- Keeps 56 valve balls in a vacuum chamber when the pad below is taken off, and lets air past them.
- Datum: centre of the sheet. The balls, 8 mm, stand on a centred grid of 7 in x, 39 apart, and 8 in y, 40 apart.
- Surroundings: a recess of 266 × 316, R14. Sponge gaskets lie on both faces, 3 mm thick and squeezed to 2.
- Above the upper gasket lies the valve carrier. Its 8.3 mm pockets, on the balls' grid, guide the balls and keep them from rolling sideways.
- The balls may not reach below the underside, where the removable pad comes up.
- Twelve M3 screws hold it up at x = 0, ±107 and y = ±40, ±120. A 5.4 mm clinch standoff at each sets the distance to the chamber.
- An open cell passes up to 28 Nl/min past its ball.
- Dusty air; 120 a year.

A flat sheet with many openings suits the laser. I take 2 mm 5052, which is soft enough for steel clinch standoffs in its twelve 5.4 mm holes.

A round hole would be plugged by its own ball, so each ball rests in the middle of a slot, 20 × 6.6 mm. Air passes at both ends, which reach 6 mm beyond the ball.

The slot's width sets how deep the ball sinks. At 6.6 its lowest point lies 1.74 mm under the top face, still inside the sheet. At 7 it would sink 2.06 and stick out below.

The outline is 264.8 × 314.8 mm, which leaves 0.6 all round in the recess.

CAD program (FreeCAD, mm):

```python
"""Ball retainer. Each ball rests in the middle of a slot, and air passes at the slot's ends."""

import FreeCAD as App
import Part
from FreeCAD import Vector

CELL_COLUMNS = 7
CELL_ROWS = 8
CELL_PITCH_X = 39
CELL_PITCH_Y = 40
CELLS = [((i - (CELL_COLUMNS - 1) / 2) * CELL_PITCH_X, (j - (CELL_ROWS - 1) / 2) * CELL_PITCH_Y) for j in range(CELL_ROWS) for i in range(CELL_COLUMNS)]
RECESS_W, RECESS_L, RECESS_R, RECESS_PLAY = 266, 316, 14, 0.6  # takes carrier, retainer and gaskets
RETAINER_T, REST_W, REST_L = 2, 6.6, 20  # keeps the balls in when the pad is off; each rests in a slot
SPACER_D = 5.4
POST_XS = (-107, 0, 107)
POST_YS = (-120, -40, 40, 120)
POSTS = [(x, y) for y in POST_YS for x in POST_XS]
INSERT_W, INSERT_L, INSERT_R = RECESS_W - 2 * RECESS_PLAY, RECESS_L - 2 * RECESS_PLAY, RECESS_R


def make_slot(length, width, height):
    """Slot along x, centred on the origin, with its overall length given."""
    r = width / 2
    h = length / 2 - r
    a, b, c, d = Vector(-h, -r, 0), Vector(h, -r, 0), Vector(h, r, 0), Vector(-h, r, 0)
    wire = Part.Wire([
        Part.LineSegment(a, b).toShape(),
        Part.Arc(b, Vector(h + r, 0, 0), c).toShape(),
        Part.LineSegment(c, d).toShape(),
        Part.Arc(d, Vector(-h - r, 0, 0), a).toShape(),
    ])
    return Part.Face(wire).extrude(Vector(0, 0, height))


retainer = Part.makeBox(INSERT_W, INSERT_L, RETAINER_T, Vector(-INSERT_W / 2, -INSERT_L / 2, 0))
corners = [e for e in retainer.Edges if e.BoundBox.ZLength > RETAINER_T / 2]
retainer = retainer.makeFillet(INSERT_R, corners)

slot = make_slot(REST_L, REST_W, RETAINER_T)
openings = [slot.translated(Vector(x, y, 0)) for x, y in CELLS]
openings += [Part.makeCylinder(SPACER_D / 2, RETAINER_T, Vector(x, y, 0)) for x, y in POSTS]
retainer = retainer.cut(openings)

result = retainer
Part.show(result)
```
